This part is one ear of a universal joint's lower yoke. It stands against the side of an aluminium block and must be removable. The joint is closed around its cross with both ears in place: its pins are then screwed into the cross from outside. Datum: the joint pin's centre, y up, on the plane of the block's side.

- Block: 59 mm wide, from y = -35 to -59, with M8 threads at x = ±16 and 4 mm dowels standing out 5 mm at x = ±6, all at y = -47.
- Bush for the pin: 12 mm outside, 9 mm long with its flange; the 18 mm flange lies on the block's side of the ear.
- The pin's head begins 11.4 mm out from the datum plane and must not be touched.
- Load: 0.96 kN at the pin, sideways, reversing.
- The joint tilts to 45°. 200 a year.

The sideways load at the pin bends the ear where it meets the block, 35 mm below: 0.96 × 35 = 34 N m. A 20 mm wide ear, 11 mm thick, takes that at 46 MPa, so 6061-T6 is enough and the plate stays light. The thickness also leaves 0.4 mm to the pin's head.

The outline is a T. The ear is narrow so that the joint can tilt, and the foot matches the block's 59 x 24 mm side, with 3.2 mm radii between them. Two M8 clearance holes clamp the foot. Two blind 4 mm dowel holes set the ear's place, so it goes back in line after it has been taken off.

Outline, bush seat and dowel holes are all milled from the inner face in one holding, because their positions decide how the two ears line up. The seat has a 1 mm chamfer on that face, which clears the bend under the bush's flange.

The model, in FreeCAD:

```python
"""Ear plate. Lies flat: the pin is at the origin, z = 0 is the face on the block."""

import math
import FreeCAD as App
import Part
from FreeCAD import Vector

CLEAR = {4: 4.5, 5: 5.5, 6: 6.6, 8: 9, 10: 11, 12: 13.5}
DRILL_POINT = 140
EAR_BUSH = (10, 12, 9, 18)
BUSH_FLANGE_T = 1
BUSH_LEAD = BUSH_FLANGE_T  # chamfer of each seat under the flange, which clears the bush's bend
EAR_T, EAR_W = 11, 20
PEG_D, PEG_L, PEG_IN = 4, 12, 7  # small dowels
PEG_SOCKET = PEG_L - PEG_IN + 1
BLOCK_W, BLOCK_H, BLOCK_TOP, EAR_ROOT_R = 59, 24, -35, 3.2
EAR_BOLT_X = 16
EAR_PEG_X = 6
BLOCK_MID = BLOCK_TOP - BLOCK_H / 2


def point_of(d):
    return d / 2 / math.tan(math.radians(DRILL_POINT / 2))


def bore(x, y, d, depth, lead=0.0, point=False):
    """A hole from z = 0 upward, with a lead-in at its mouth, or a drill's point."""
    r = d / 2
    cutter = Part.makeCylinder(r, depth, Vector(x, y, 0))
    if lead:
        cutter = cutter.fuse(Part.makeCone(r + lead, r, lead, Vector(x, y, 0)))
    if point:
        cutter = cutter.fuse(Part.makeCone(r, 0, point_of(d), Vector(x, y, depth)))
    return cutter


def line(a, b):
    return Part.LineSegment(Vector(*a), Vector(*b)).toShape()


def arc(a, b, c):
    return Part.Arc(Vector(*a), Vector(*b), Vector(*c)).toShape()


ear_x = EAR_W / 2
block_x = BLOCK_W / 2
block_foot = BLOCK_TOP - BLOCK_H
root_x = ear_x + EAR_ROOT_R
root_y = BLOCK_TOP + EAR_ROOT_R
root_mid = EAR_ROOT_R * math.sqrt(0.5)

side = Part.Wire([
    arc((ear_x, 0), (0, ear_x), (-ear_x, 0)),
    line((-ear_x, 0), (-ear_x, root_y)),
    arc((-ear_x, root_y), (-root_x + root_mid, root_y - root_mid), (-root_x, BLOCK_TOP)),
    line((-root_x, BLOCK_TOP), (-block_x, BLOCK_TOP)),
    line((-block_x, BLOCK_TOP), (-block_x, block_foot)),
    line((-block_x, block_foot), (block_x, block_foot)),
    line((block_x, block_foot), (block_x, BLOCK_TOP)),
    line((block_x, BLOCK_TOP), (root_x, BLOCK_TOP)),
    arc((root_x, BLOCK_TOP), (root_x - root_mid, root_y - root_mid), (ear_x, root_y)),
    line((ear_x, root_y), (ear_x, 0)),
])
plate = Part.Face(side).extrude(Vector(0, 0, EAR_T))

plate = plate.cut(bore(0, 0, EAR_BUSH[1], EAR_T, BUSH_LEAD))
for s in (1, -1):
    plate = plate.cut(bore(s * EAR_BOLT_X, BLOCK_MID, CLEAR[8], EAR_T))
    plate = plate.cut(bore(s * EAR_PEG_X, BLOCK_MID, PEG_D, PEG_SOCKET, point=True))

result = plate.removeSplitter()
Part.show(result)
```
